Half of the winch's outer skin: two of these, turned 180° to each other, close the case. Datum: the case's vertical axis and the drum's height.

It stands between the lid's underside at z = 103 and the skirt at z = -121. Two end walls have their outer faces at x = ±163, reach to y = -102, and are tapped M4 at y = -93, z = 87 and -105. The lid and skirt are octagons with 45° corners, and the skin must follow them with its front at y = -164 and its corners cut by 58 mm.

Four plastic blocks behind it take tapping screws of 4.2 mm at z = 91 and -109: two at x = -92 on the front, two on the +x corner face, 16 mm from its middle toward the end wall.

A hand must get in at the front, centred at z = -6. A cover with M4 screws at 116 x 162 mm closes that hole. The skin carries no load; it keeps out rain, and every gram flies. 120 a year.

One sheet can make the front, both corner faces and a flange on each end wall, so there are no joints at the corners where rain would enter. It takes four bends of 45°. As it carries nothing, 1 mm of 5052 will do; that alloy bends to the 2 mm inside radius without cracking.

The flanges are 22 mm long. They lap the end walls by 18 mm, which leaves room for the M4 holes. The height is the full 224 mm between lid and skirt.

The front opening is 104 x 150 mm with 10 mm corners. Round it, four 5.4 mm holes take self-clinching nuts, because 1 mm of sheet can't hold an M4 thread and nobody can reach behind it once the case is shut. Above the cover the sheet stays whole for the 19 mm up to the lid. Nothing needs a hole there, and even a slot of 32 x 6 mm, 6.5 mm above the cover, would let in rain that drives at the front.

All holes are laser-cut in the flat. The bent sheet is then deburred by hand and anodised clear.

The part in FreeCAD (millimetres):

```python
"""Wrap."""

import math

import FreeCAD as App
import Part
from FreeCAD import Vector

CLEAR = {3: 3.4, 4: 4.5, 5: 5.5, 6: 6.6, 8: 9}  # clearance holes
CLINCH = {4: (5.4, 7.9, 2), 6: (8.7, 11, 4), 8: (10.5, 12.7, 5.5)}  # self-clinching nuts: hole, body and its height
CASE_TOP = 103
CASE_BOTTOM = -121
CASE_HALF = 163
CASE_FACET = 58
WRAP_T = 1
WRAP_R = 2
WRAP_FLANGE = 22
WRAP_SCREWS = [(y, z) for y in (-93, 93) for z in (CASE_BOTTOM + 16, CASE_TOP - 16)]
CLEAT_IN = 12
CLEAT_X = -92
CLEAT_ALONG = 16
HATCH = (134, 180)
HATCH_SCREWS = (116, 162)
HATCH_Z = -6
X, Y, Z = Vector(1, 0, 0), Vector(0, 1, 0), Vector(0, 0, 1)


def grid(dx, dy, z=0):
    return [Vector(x, y, z) for x in (-dx / 2, dx / 2) for y in (-dy / 2, dy / 2)]


def outline(corners):
    """A face through corners (x, y), rounded where a radius follows."""
    points = [Vector(c[0], c[1], 0) for c in corners]
    arcs, ends = [], []
    for i, (p, corner) in enumerate(zip(points, corners)):
        if len(corner) == 2:
            arcs.append(None)
            ends.append((p, p))
            continue
        r = corner[2]
        u = (points[i - 1] - p).normalize()
        v = (points[(i + 1) % len(points)] - p).normalize()
        half = u.getAngle(v) / 2
        start = p + u * (r / math.tan(half))
        end = p + v * (r / math.tan(half))
        middle = p + (u + v).normalize() * (r / math.sin(half) - r)
        arcs.append(Part.Arc(start, middle, end).toShape())
        ends.append((start, end))
    edges = []
    for i, arc in enumerate(arcs):
        edges.append(Part.LineSegment(ends[i - 1][1], ends[i][0]).toShape())
        if arc:
            edges.append(arc)
    return Part.Face(Part.Wire(edges))


def folded(path, t, r):
    """The section of a sheet that lies to the left of path, bent with inside radius r."""
    points = [Vector(x, y, 0) for x, y in path]
    ways = [(b - a).normalize() for a, b in zip(points, points[1:])]
    near, far = [], []
    for p, before, after in zip(points, ways[:1] + ways, ways + ways[-1:]):
        turn = before.cross(after).z
        q = p + Z.cross(before + after) * (t / (1 + before.dot(after)))
        radii = ((), ()) if abs(turn) < 1e-6 else ((r + t,), (r,)) if turn > 0 else ((r,), (r + t,))
        near.append((p.x, p.y, *radii[0]))
        far.append((q.x, q.y, *radii[1]))
    return outline(near + far[::-1])


def drill(places, d, depth):
    """Through holes, each from its mouth and the way that points out of the work."""
    return [Part.makeCylinder(d / 2, depth + 2, point + way, way * -1) for point, way in places]


CASE_OUT = CASE_HALF + WRAP_T
WRAP_PATH = [(-CASE_OUT, CASE_FACET + WRAP_FLANGE - CASE_OUT), (-CASE_OUT, CASE_FACET - CASE_OUT), (CASE_FACET - CASE_OUT, -CASE_OUT)]
WRAP_PATH += [(-x, y) for x, y in WRAP_PATH[::-1]]
HATCH_HOLES = [(Vector(p.x, -CASE_OUT, HATCH_Z + p.y), Y * -1) for p in grid(*HATCH_SCREWS)]
FACET = Vector(1, -1, 0).normalize()
CLEAT_SEATS = [
    (Vector(CLEAT_X, -CASE_OUT, 0), Y * -1),
    (Vector(1, -1, 0) * (CASE_OUT - CASE_FACET / 2) + Z.cross(FACET) * CLEAT_ALONG, FACET),
]
TOP_CLEATS = [(p + Z * (CASE_TOP - CLEAT_IN), out) for p, out in CLEAT_SEATS]
LOW_CLEATS = [(p + Z * (CASE_BOTTOM + CLEAT_IN), out) for p, out in CLEAT_SEATS]

section = folded(WRAP_PATH, WRAP_T, WRAP_R)
section.translate(Vector(0, 0, CASE_BOTTOM))
wrap = section.extrude(Vector(0, 0, CASE_TOP - CASE_BOTTOM))

width, height, depth = HATCH[0] - 30, HATCH[1] - 30, WRAP_T + 2
opening = Part.makeBox(width, depth, height, Vector(-width / 2, -CASE_OUT - 1, HATCH_Z - height / 2))
opening = opening.makeFillet(10, [e for e in opening.Edges if abs(e.Length - depth) < 1e-6])

cuts = [opening]
cuts += drill(HATCH_HOLES, CLINCH[4][0], WRAP_T)
cuts += drill(TOP_CLEATS + LOW_CLEATS, CLEAR[4], WRAP_T)
cuts += drill([(Vector(e * CASE_OUT, y, z), X * e) for e in (-1, 1) for y, z in WRAP_SCREWS[:2]], CLEAR[4], WRAP_T)

result = wrap.cut(cuts)
Part.show(result)
```
